This is the front wall of a hand-pushed monorail carriage, used among weld spatter, 60 a year; a lift hangs 1,000 N from it, 100 mm in front. From the middle of its top front edge (x along the rail, z up, mm) it joins a 12.7 top plate behind it (1/4-20 threads at x 0, ±152.4, ±279.4, z -6.35), a corner bar (3/8-16, x ±165, ±273, z -24), four roller blocks (3/8-16, x ±257.7, ±294.7, the upper two at z -60.5, the lower at -225.5 inboard and -238 outboard, ending at -251), a backing bar (1/4-20, x ±31.75, z -201.8) and end plates 609.6 apart (1/4 screws, z -6.35, -73, -124, -175, -226). The lift's 3/8 studs pass at x ±57.15, z -24 and -201.8; later lifts need 3/8 holes at x ±20.5, z -24 and -73, and x ±76.2, z -117.5, -175 and -232.

The lift's moment is 1,000 N x 100 mm = 100 N m. Over studs 177.8 mm apart that pulls the upper pair with 0.56 kN, which is little for a plate backed by bars. The edges decide the thickness: 12.7 mm leaves 3.2 mm of metal on each side of the 1/4 inch threads for the end plates.

I mill it from aluminium 6061 plate, 609.6 x 251 mm, and anodise it. The screws into the top plate, corner bar and blocks are countersunk flush. The two into the backing bar are cap screws, sunk 6.8 mm to hide their heads.

The end threads stop at 14.7 mm, so that the tap drill, which runs 2.5 mm deeper, stays clear of the outermost edge screws' holes. There are also two countersunk holes low in the middle and a small thread in the top edge.

CAD program (FreeCAD, mm):

```python
"""Front plate."""

import math

import FreeCAD as App
import Part
from FreeCAD import Vector

IN = 25.4
SIDES = (-1, 1)
# 10-24
UNC_10_D, UNC_10_PITCH, UNC_10_CORE = 0.19 * IN, IN / 24, 3.8
# 1/4-20
UNC_1_4_D, UNC_1_4_PITCH, UNC_1_4_CORE, UNC_1_4_FREE, UNC_1_4_SINK = IN / 4, IN / 20, 5.1, 6.8, 12.2
# 3/8-16
UNC_3_8_FREE, UNC_3_8_SINK = 10.2, 18.5
SINK_ANGLE = 82
BODY_L = 24 * IN
BODY_H = 251
PLATE_T = IN / 2
BAR_INSET = 24
STUD_X, STUD_PITCH = 2.25 * IN, 7 * IN
STUD_Z = (-BAR_INSET, -BAR_INSET - STUD_PITCH)
BLOCK_L = 2.25 * IN
BLOCK_PITCH = 37
BLOCK_X, BLOCK_Z = (BODY_L - BLOCK_L) / 2, -60.5
CLAMP_HOLE_Z = (25.5, 13)
EDGE_X = (-11 * IN, -6 * IN, 0, 6 * IN, 11 * IN)
BACKING_X = 1.25 * IN
END_DEPTH = 14.7  # of the threads in the front plate's ends: the top ones' tap drill, with its point, stops 3 short of the outer edge screws' holes
CORNER_FRONT_X = (-273, -165, 165, 273)
END_FRONT_Z = (-PLATE_T / 2, -73, -124, -175, -226)
SPARE_X, SPARE_Z, LEVER_X, LEVER_Z = 20.5, (-BAR_INSET, -73), 3 * IN, (-117.5, -175, -232)  # fixing holes for the other lifts that share this body
DRIVE_X = 248


def pair(x, z):
    return [(-x, z), (x, z)]


def countersunk(d, sink_d, depth, pos, direction):
    sink_h = sink_d / 2 / math.tan(math.radians(SINK_ANGLE / 2))
    return [Part.makeCylinder(d / 2, depth, pos, direction),
            Part.makeCone(sink_d / 2, 0, sink_h, pos, direction)]


def counterbored(d, bore_d, bore_depth, depth, pos, direction):
    return [Part.makeCylinder(d / 2, depth, pos, direction),
            Part.makeCylinder(bore_d / 2, bore_depth, pos, direction)]


EDGE_SCREWS = [(x, -PLATE_T / 2) for x in EDGE_X]
FRONT_SCREWS = ([(x, -BAR_INSET) for x in CORNER_FRONT_X]
                + [p for s in SIDES for p in pair(BLOCK_X + s * BLOCK_PITCH / 2, BLOCK_Z)]
                + [p for s, z in zip(SIDES, CLAMP_HOLE_Z) for p in pair(BLOCK_X + s * BLOCK_PITCH / 2, z - BODY_H)])
BACKING_SCREWS = pair(BACKING_X, STUD_Z[1])
STUDS = [p for z in STUD_Z for p in pair(STUD_X, z)]
SPARE_HOLES = [p for z in SPARE_Z for p in pair(SPARE_X, z)] + [p for z in LEVER_Z for p in pair(LEVER_X, z)]
CLAMP_SCREWS = [(s * BLOCK_PITCH / 2, z - BODY_H) for s, z in zip((1, -1), CLAMP_HOLE_Z)]

plate = Part.makeBox(BODY_L, PLATE_T, BODY_H, Vector(-BODY_L / 2, 0, -BODY_H))

# holes in the front face
back = Vector(0, 1, 0)
holes = []
for x, z in EDGE_SCREWS:
    holes += countersunk(UNC_1_4_FREE, UNC_1_4_SINK, PLATE_T, Vector(x, 0, z), back)
for x, z in FRONT_SCREWS + CLAMP_SCREWS:
    holes += countersunk(UNC_3_8_FREE, UNC_3_8_SINK, PLATE_T, Vector(x, 0, z), back)
for x, z in BACKING_SCREWS:
    holes += counterbored(UNC_1_4_FREE, 11, 6.8, PLATE_T, Vector(x, 0, z), back)
for x, z in STUDS + SPARE_HOLES:
    holes.append(Part.makeCylinder(UNC_3_8_FREE / 2, PLATE_T, Vector(x, 0, z), back))

# tapped hole in the top, with room under the tap
holes += counterbored(UNC_10_CORE, UNC_10_D, 10, 10 + 2 * UNC_10_PITCH,
                      Vector(DRIVE_X, PLATE_T / 2, 0), Vector(0, 0, -1))

# tapped holes in the ends, with room under the tap
for s in SIDES:
    for z in END_FRONT_Z:
        holes += counterbored(UNC_1_4_CORE, UNC_1_4_D, END_DEPTH, END_DEPTH + 2 * UNC_1_4_PITCH,
                              Vector(s * BODY_L / 2, PLATE_T / 2, z), Vector(-s, 0, 0))

result = plate.cut(holes).removeSplitter()
Part.show(result)
```
